Datum: the wheel's steering axis; x points outward along the arm; mm.

- Closes the top of an arm, a channel with 4 mm webs, 152 over them, from x = −322 to 30. The channel's floor is cut out for the two motors from x = −241 to −57.5, up to 122 wide. Welded on.
- A 60 mm column passes at (−276.4, 0) and is welded to the plate.
- The steering motor hangs below at (−90, 0): pilot 24, three M6 on radius 28 at 80°, 180° and 280°, 2 mm of adjustment. For removal its 16 mm shaft slides 9 inward.
- The wheel motor, 60 across, passes at (−194, 33.1) and shifts 2 outward and 9 inward.
- It hangs on four 14 mm posts welded on at (−220.5, −2.9), (−229.4, 63.5), (−164.6, 3.8) and (−156.5, 51.1).
- A bearing housing with a 114 flange on the steering axis moves 20 outward, then lifts out.
- Loads: 1,030 N sideways at the ground, 576 below; chain pull 1,580 N.
- 40 a year, under a cover.

The side push twists the arm with up to 1,030 × 0.576 = 590 N m. A closed box resists that far better than an open channel, but the arm is one only round the column: from x = −241 to −57.5 the floor is open for the motors, and ahead of x = −54 the top is open. Over the open floor the plate is what ties the webs together, so it runs the channel's length as far as the housing allows. The arm's twist must not be worked out as a closed box's. It is flat 4 mm S235, laser-cut, because all it needs is an outline and openings.

It is 150 wide, which leaves a 1 mm step on each web for the weld. The steering motor's pilot and screw holes are slots with 2 mm of travel, and a 17 mm slot lets its shaft slide inward. The wheel motor's opening is 61 wide and 72 long; 11 mm of plate remain beside it.

The middle of the front edge stops at x = −54, so the housing's flange passes once it has moved out. The corners run on as 7 mm strips to x = 0, which lengthens the welds. The strips stand 136 apart and join the plate in a radius of 40, so no sharp corner sits at the step.

CAD program (CadQuery, mm):

```python
"""Motor plate."""

import math
import cadquery as cq

TRACK = 900  # also the wheelbase
CORNER_R = TRACK / math.sqrt(2)
COLUMN_R = 360
COLUMN_D = 60
TRAY_W = 152
TRAY_TAIL = 322
MOTOR_PLATE_T = 4
MOTOR_PLATE_FRONT = 54
MOTOR_PLATE_TIP = (7, 40)  # its front corners run out along the webs as far as the steering axis: width and root radius
MODULE = 2
GEAR_TEETH = 72
PINION_TEETH = 18
PINION_X = -MODULE * (GEAR_TEETH + PINION_TEETH) / 2
WORM_PILOT, WORM_SCREWS = 24, [(28 * math.cos(math.radians(a)), 28 * math.sin(math.radians(a))) for a in (80, 180, 280)]
WORM_TRAVEL, WORM_SLIDE = 2, 9  # the steering motor slides to set the gears' play, and further to come out
PITCH = 12.7
SMALL_TEETH = 13
POD_LINKS = 44
POD_CHAIN_C = (POD_LINKS - SMALL_TEETH) * PITCH / 2
KING_TURN = 18  # the keys of the chain-driven shaft on the steering axis, from the arm's middle line
MOTOR_WAY = 180 + KING_TURN - 360 / SMALL_TEETH
MOTOR_AT = (POD_CHAIN_C * math.cos(math.radians(MOTOR_WAY)), POD_CHAIN_C * math.sin(math.radians(MOTOR_WAY)))
MOTOR_D = 60
SEAT_SLACK, SEAT_TAKE_UP = 2, 9  # its travel toward the steering axis to close a new chain, and away from it as the chain wears
SEAT_TRAVEL, SEAT_SHIFT = SEAT_SLACK + SEAT_TAKE_UP, (SEAT_TAKE_UP - SEAT_SLACK) / 2

COLUMN_X = COLUMN_R - CORNER_R
MOTOR_SLOT = (MOTOR_AT[0] - SEAT_SHIFT, MOTOR_AT[1])  # the middle of the motor's travel
WORM_HOLES = [(PINION_X + x, y) for x, y in WORM_SCREWS]
WORM_OUT_X = PINION_X - WORM_SLIDE

half, (tip, root) = TRAY_W / 2 - 1, MOTOR_PLATE_TIP
front = (
    cq.Workplane("XY")
    .moveTo(TRAY_W / 2 - MOTOR_PLATE_FRONT, 0)
    .rect(TRAY_W, 2 * (half - tip))
    .extrude(MOTOR_PLATE_T)
    .edges("|Z")
    .fillet(root)
)

result = (
    cq.Workplane("XY")
    .moveTo(-TRAY_TAIL / 2, 0)
    .rect(TRAY_TAIL, 2 * half)
    .extrude(MOTOR_PLATE_T)
    .edges("|Z")
    .fillet(3)
    .cut(front)
    # the steering motor's shaft slides in here
    .pushPoints([((PINION_X + WORM_OUT_X) / 2, 0)])
    .slot2D(WORM_SLIDE + 17, 17)
    .cutBlind(MOTOR_PLATE_T)
    .pushPoints([(PINION_X, 0)])
    .slot2D(WORM_TRAVEL + WORM_PILOT + 0.3, WORM_PILOT + 0.3)
    .cutBlind(MOTOR_PLATE_T)
    .pushPoints(WORM_HOLES)
    .slot2D(WORM_TRAVEL + 6.6, 6.6)
    .cutBlind(MOTOR_PLATE_T)
    .pushPoints([MOTOR_SLOT])
    .slot2D(SEAT_TRAVEL + MOTOR_D + 1, MOTOR_D + 1)
    .cutBlind(MOTOR_PLATE_T)
    .pushPoints([(COLUMN_X, 0)])
    .circle((COLUMN_D + 0.3) / 2)
    .cutBlind(MOTOR_PLATE_T)
)
```
